The robot's turret must turn a little past ±180°, so its end stop has to give way sideways. We need the lever that a dog on the turret pushes onto one of two buffers.

Datum is the lever's pivot axis and the top of the plate it stands on; "behind" means toward the rear of the robot's base. The turret's axis lies 140 mm in front and 8.5 mm to one side, so that at 180° the dog stands centred behind the pivot. The pivot is a 33.9 mm pin with a 42 mm collar from 38 to 42 mm up. The dog is 27 mm wide. It passes 42 to 60 mm behind the pivot, with its underside 29 mm up. The buffers are 50 mm across and 24 mm high, centred 65.6 mm to either side and 24.4 mm behind. The lever must rest on them at 34° of swing.

A 222 mm round case turns about the turret's axis, and headroom is 45 mm. Allow 30 kN sideways from the dog, an estimate for a full-speed hit. 300 a year, greased, in a dusty shop.

The dog must catch one end of the lever yet clear the rest. So the lever is a low web with two raised bosses, milled from C45 flat bar and blackened.

The web is 26 mm high: taller than the 24 mm buffers, and almost 3 mm under the dog. A post of 28 mm diameter, 62 mm from the pivot, rises to 41 mm and overlaps the dog by 12 mm. The hub has a 26 mm radius and stays 3 mm clear of the turning case. Straight flanks join hub and post, and lie against the buffers at 34°.

At the buffer the web is 32 mm wide, and the post's force acts 10 mm further out: 30,000 × 10 / 4,437 = 68 MPa. At the post's root it is 30,000 × 9 / 2,155 = 125 MPa. C45 bears both.

The 34 mm bore turns on the pin. A 43 mm counterbore, 3.4 mm deep, takes the collar and leaves 0.2 mm of play above and below the lever.

The part in FreeCAD (millimetres):

```python
"""J1 stop lever."""

import math

import FreeCAD as App
import Part
from FreeCAD import Vector

LEAD = 0.5  # lead-in of bores and pilots


def polar(r, angle):
    return r * math.cos(math.radians(angle)), r * math.sin(math.radians(angle))


LEVER_L = 62
LEVER_R = 26
LEVER_TIP_R = 14
LEVER_T = 41
LEVER_WEB = 26
LEVER_AIR = 0.2
PIVOT_D = 34
PIVOT_L = 42
LEVER_TAPER = math.degrees(math.asin((LEVER_R - LEVER_TIP_R) / LEVER_L))


def turned(profile):
    """A profile of (radius, height) points, revolved about the Z axis."""
    points = [Vector(r, 0, z) for r, z in profile]
    face = Part.Face(Part.makePolygon(points + points[:1]))
    return face.revolve(Vector(0, 0, 0), Vector(0, 0, 1), 360)


(x0, y0), (x1, y1) = polar(LEVER_R, LEVER_TAPER), polar(LEVER_TIP_R, LEVER_TAPER)

# hub and post; the dog passes over the web between them
hub = Part.makeCylinder(LEVER_R, LEVER_T)
post = Part.makeCylinder(LEVER_TIP_R, LEVER_T, Vector(0, LEVER_L, 0))
post.rotate(Vector(0, LEVER_L, 0), Vector(0, 0, 1), 90)  # keeps the seam clear of the web

web = Part.Face(Part.makePolygon([
    Vector(x0, y0, 0),
    Vector(x1, LEVER_L + y1, 0),
    Vector(-x1, LEVER_L + y1, 0),
    Vector(-x0, y0, 0),
    Vector(x0, y0, 0),
])).extrude(Vector(0, 0, LEVER_WEB))

lever = hub.multiFuse([web, post]).removeSplitter()

# pivot bore with its lead-in, and the recess above it
seat = PIVOT_L - 4 - 2 * LEVER_AIR
bore_r = PIVOT_D / 2
recess_r = (PIVOT_D + 9) / 2
lever = lever.cut(turned([
    (0, -2 * LEVER_AIR),
    (bore_r, -2 * LEVER_AIR),
    (bore_r, seat - LEAD),
    (bore_r + LEAD, seat),
    (recess_r, seat),
    (recess_r, LEVER_T),
    (0, LEVER_T),
]))

result = lever
Part.show(result)
```
